Design the sliding jaw of an air gripper; 2,000 a year. Datum: centre of the pocket floor, jaw closed, z up, opening 3.3 mm toward -y. In mm:
- Drive: a bar, sides at x ±3.5, carries a rib 3.57 thick, out to x 5.7, rising toward +y at 52°. Its middle starts at y 0, z 1.9 and climbs 4.22. It presses the jaw down with 164 N.
- Guides: floor z 0, wall x 8.75, end walls y ±16. A bay reaches x 14 for y ±6. Inside corners have R 2.75, those where the bay meets the wall R 2.1.
- Cover: z 8 to 10.3, window 16.4 (x) by 19.7 (y), its lower edge chamfered 0.8.
- An opposing foot fills x -3.5 to -8.7 up to z 8; its post keeps to y above 0.
- Finger seat: y -6.35, 15.9 wide, centred on x 0, 8.8 high above the cover; two #6-32, 8 apart, 3.9 below the tip.
- Load: 116 N toward -y at z 50.

Greased, indoors.

A long finger tips the jaw, so the foot takes nearly the whole pocket: 28.1 mm long, with 0.3 mm left at the end wall in either end position. Between bar and wall it can be only 5.2 mm wide. A wing into the bay makes it 10.2 mm against rolling, and backs the foot along most of the slot.

The post, 15.9 x 6.25 mm, must be centred, so it overhangs the bar and the opposing foot with 0.5 mm of air. It joins its own foot over a neck 4.4 mm wide. There 116 N x 42 mm gives about 170 MPa, which suits steel.

I mill it from 16MnCr5, case-harden it for the sliding faces and grind those. The finger threads stay out of the case. The sloping slot is 3.6 mm wide, for 0.03 mm of play on the rib, and open at both ends so that the grinding wheel runs through.

CAD program (FreeCAD, mm):

```python
"""Jaw. The post stands on one long foot and overhangs the wedge and the other jaw's foot; the wing keeps it from rolling."""

import FreeCAD as App
import Part
from FreeCAD import Vector
from math import cos, radians, sin, tan

INCH = 25.4
UNC_6 = (3.5, INCH / 32, 2.7)
JAW_TRAVEL = 3.3  # from 0.50 to 0.76 in over both jaws; the plays take about 0.1 of it, which leaves the 1/4 in stroke
WEDGE_ANGLE = 52  # from the jaws' line of travel; gives the rated grip up to a friction of 0.18
SLOPE = tan(radians(WEDGE_ANGLE))
STROKE = JAW_TRAVEL * SLOPE
LEAD_IN = 0.3  # chamfer wherever one piece enters another
POCKET_W = 17.5
POCKET_L = 32
POCKET_DEPTH = 8
BAY_W = 28
BAY_L = 12
BAY_R = 2.1  # on the corners that stand into the pocket, and at the wing's root
COVER_T = 2.3
CLEAR = 0.2  # above and below its travel
WEDGE_W = 7  # over the pads at its ends
WEDGE_H = POCKET_DEPTH - STROKE - 2 * CLEAR
RIB_OUT = 2.2  # beyond the pads
SLOT_W = 3.6
CLOSED_W = 0.5 * INCH
POST_W = 15.9
POST_T = 6.25
POST_RISE = 8.8
POST_R = 0.4
FINGER_X = 8  # two #6-32 UNC for the finger
FINGER_DROP = 3.9
PLAY = 0.02  # at each side of a foot
TOP_PLAY = 0.03  # between floor and cover; a pair of feet is ground to its pocket's measured depth
ROOM = 0.3  # between a foot and the walls that don't guide it
FOOT_IN = WEDGE_W / 2 + PLAY
FOOT_OUT = POCKET_W / 2 - PLAY
FOOT_H = POCKET_DEPTH - TOP_PLAY
FOOT_TOE = POCKET_L / 2 - ROOM
FOOT_HEEL = JAW_TRAVEL - FOOT_TOE
FOOT_CORNER = 2.5
WING_OUT = BAY_W / 2 - ROOM
WING_TOE = BAY_L / 2 - ROOM
WING_HEEL = JAW_TRAVEL - WING_TOE
WING_CORNER = 1.5
RUN_OUT = 0.15  # the wing's roots lie this far under the foot's guiding side, so that the wheel leaves no step there
RUN_OUT_ANGLE = 15
ROOT_R = 0.5  # in the inside corners, for the quench
POST_OUT = -CLOSED_W / 2
POST_IN = POST_OUT + POST_T
POST_UNDER = POCKET_DEPTH + ROOT_R
POST_TOP = POCKET_DEPTH + COVER_T + POST_RISE
SLOT_LAND = 0.3  # blunts the slot's two sharp edges
MOUTH_W = 4.4  # the slot's lead-in, which also clears the rib's root
SLOT_X = WEDGE_W / 2 + RIB_OUT + ROOT_R
SLOT_Z = CLEAR + WEDGE_H / 2 - TOP_PLAY / 2
TOL = 1e-4  # for picking edges by place


def outline(corners):
    """A face through corners (x, y), or (x, y, radius) where they are rounded."""
    points = [Vector(corner[0], corner[1], 0) for corner in corners]
    bends = []
    for i, corner in enumerate(corners):
        point = points[i]
        if len(corner) == 2:
            bends.append([point])
            continue
        radius = corner[2]
        back = (points[i - 1] - point).normalize()
        ahead = (points[(i + 1) % len(points)] - point).normalize()
        half = back.getAngle(ahead) / 2
        bends.append([point + back * (radius / tan(half)),
                      point + (back + ahead).normalize() * (radius / sin(half) - radius),
                      point + ahead * (radius / tan(half))])
    edges = []
    for bend, following in zip(bends, bends[1:] + bends[:1]):
        if len(bend) == 3:
            edges.append(Part.Arc(*bend).toShape())
        edges.append(Part.LineSegment(bend[-1], following[0]).toShape())
    return Part.Face(Part.Wire(edges))


def foot_plan(stock=0):
    """The foot with its wing, with that stock on its two guiding sides; its outer corners clear those of the pocket."""
    inner, outer, cut = FOOT_IN - stock, FOOT_OUT + stock, FOOT_CORNER + stock
    root = FOOT_OUT - RUN_OUT + BAY_R - BAY_R / tan(radians((90 - RUN_OUT_ANGLE) / 2))
    ramp = (outer - root) / tan(radians(RUN_OUT_ANGLE))

    def end(y, wing_y, way):
        return [(inner, y), (outer - cut, y), (outer, y + way * cut), (outer, wing_y - way * ramp), (root, wing_y, BAY_R),
                (WING_OUT - WING_CORNER, wing_y), (WING_OUT, wing_y + way * WING_CORNER)]

    return end(FOOT_HEEL, WING_HEEL, 1) + end(FOOT_TOE, WING_TOE, -1)[::-1]


def slot_flanks(beyond, stock=0):
    """The lower and the upper flank of a jaw's slot as (y, z), each with its land, running on beyond the foot."""
    half = (SLOT_W / 2 - stock) / sin(radians(WEDGE_ANGLE))
    below, above = -beyond, FOOT_H + beyond
    low, high = SLOT_LAND + stock / cos(radians(WEDGE_ANGLE)), FOOT_H - SLOT_LAND - stock / cos(radians(WEDGE_ANGLE))

    def y(z, side):
        return (z - SLOT_Z) / SLOPE + side * half

    return ([(y(low, 1), below), (y(low, 1), low), (y(above, 1), above)],
            [(y(high, -1), above), (y(high, -1), high), (y(below, -1), below)])


# Cutters for the slot and the slot's mouth
lower, upper = slot_flanks(CLEAR)
points = [Vector(0, y, z) for y, z in lower + upper]
slot = Part.Face(Part.makePolygon(points + points[:1])).extrude(Vector(SLOT_X, 0, 0))
slot = slot.makeFillet(ROOT_R, [e for e in slot.Edges
                                if abs(e.CenterOfMass.x - SLOT_X) < TOL and e.BoundBox.ZLength > 0.01])
mouth = Part.makeBox(FOOT_IN + LEAD_IN, POCKET_L, MOUTH_W, Vector(0, -POCKET_L / 2, -MOUTH_W / 2))
mouth = mouth.makeFillet(ROOT_R, [e for e in mouth.Edges if abs(e.CenterOfMass.x - FOOT_IN - LEAD_IN) < TOL])
mouth = mouth.rotated(Vector(0, 0, 0), Vector(1, 0, 0), WEDGE_ANGLE).translated(Vector(0, 0, SLOT_Z))

# Foot
foot = outline(foot_plan())
jaw = foot.extrude(Vector(0, 0, FOOT_H))
jaw = jaw.makeChamfer(LEAD_IN, [e for e in jaw.Edges if abs(e.CenterOfMass.z) < TOL])

# Post
points = [Vector(x, POST_IN, z) for x, z in (
    (FOOT_IN, FOOT_H), (POST_W / 2, FOOT_H), (POST_W / 2, POST_TOP), (-POST_W / 2, POST_TOP),
    (-POST_W / 2, POST_UNDER), (FOOT_IN, POST_UNDER))]
post = Part.Face(Part.makePolygon(points + points[:1])).extrude(Vector(0, -POST_T, 0))
jaw = jaw.fuse(post).removeSplitter()
jaw = jaw.makeFillet(POST_R, [e for e in jaw.Edges
                              if abs(e.CenterOfMass.z - POST_TOP) < TOL and abs(e.CenterOfMass.y - POST_OUT) < TOL])
root = [e for e in jaw.Edges
        if abs(e.CenterOfMass.z - FOOT_H) < TOL
        and POST_OUT - TOL < e.CenterOfMass.y < POST_IN + TOL
        and FOOT_IN + TOL < e.CenterOfMass.x < POST_W / 2 + TOL]
jaw = jaw.makeFillet(ROOT_R, root)
jaw = jaw.makeFillet(ROOT_R, [e for e in jaw.Edges
                              if abs(e.CenterOfMass.z - POST_UNDER) < TOL and abs(e.CenterOfMass.x - FOOT_IN) < TOL])

# Sloping slot for the wedge's rib, open at both ends
jaw = jaw.cut(mouth).cut(slot)

# Finger holes
for x in (-FINGER_X / 2, FINGER_X / 2):
    jaw = jaw.cut(Part.makeCylinder(UNC_6[0] / 2, POST_T + 2, Vector(x, POST_OUT - 1, POST_TOP - FINGER_DROP),
                                    Vector(0, 1, 0)))

result = jaw
Part.show(result)
```
